We need the upper abutment of a wheel spring, the piece that is drawn down to load the spring and let off again for service.

Set your datum on the spring's axis, at the abutment's underside. A round spring seat, 45 mm across, sits centrally beneath it and pushes up with up to 756 N. Two M8 screws at 46 mm either side, in line with the vehicle, pull it down on to spacers 16 mm in diameter.

Room is tight. A sheet cover lies 15 mm above the datum, and the screw heads need 4.4 mm of that. The tyre's flank is 26 mm away on one side. Two go into each vehicle, 120 a year. Dry, dusty surroundings.

This is a short beam pushed up in the middle and held at two screws 92 mm apart. A flat plate of 8 mm S235 is enough, laser-cut with its holes. The spring seat is welded on and coated with it.

With 8 mm of plate and 4.4 mm of screw head, 2.6 mm is left under the cover. The plate is 36 mm wide, so its edge stays 8 mm from the tyre, and it is 118 mm long, which puts 13 mm beyond each screw's centre.

The bending moment is 756 × 92 / 4 = 17.4 N m. The section modulus is 36 × 8² / 6 = 384 mm³, so the stress is 45 MPa, about a fifth of the steel's yield.

The holes are 9 mm, normal clearance for M8, so the plate can tip a little while the screws are drawn down in turn. The corners have an 8 mm radius.

The model, in CadQuery:

```python
"""Spring bridge. Two long screws catch while the spring is still slack, and draw it down on two spacers, whose length sets the preload.

z = 0 is the underside, but the spring's axis stands at y = 232: the origin lies on the vehicle's centre line. x runs along the vehicle."""

import cadquery as cq

CLEAR = {2: 2.4, 2.5: 2.9, 3: 3.4, 4: 4.5, 5: 5.5, 6: 6.6, 8: 9, 10: 11}  # ISO 273 medium
SPRING_Y = 232
SPRING_BRIDGE_T = 8
SPRING_SCREW_X = 46
SIDES = (-1, 1)

SPRING_SCREWS = [(side * SPRING_SCREW_X, 0) for side in SIDES]

bridge = (
    cq.Workplane("XY", origin=(0, SPRING_Y, 0))
    .rect(2 * SPRING_SCREW_X + 26, 36)
    .extrude(SPRING_BRIDGE_T)
    .edges("|Z")
    .fillet(8)
    .faces(">Z")
    .workplane(origin=(0, SPRING_Y, SPRING_BRIDGE_T))
    .pushPoints(SPRING_SCREWS)
    .hole(CLEAR[8])
)

result = bridge
```
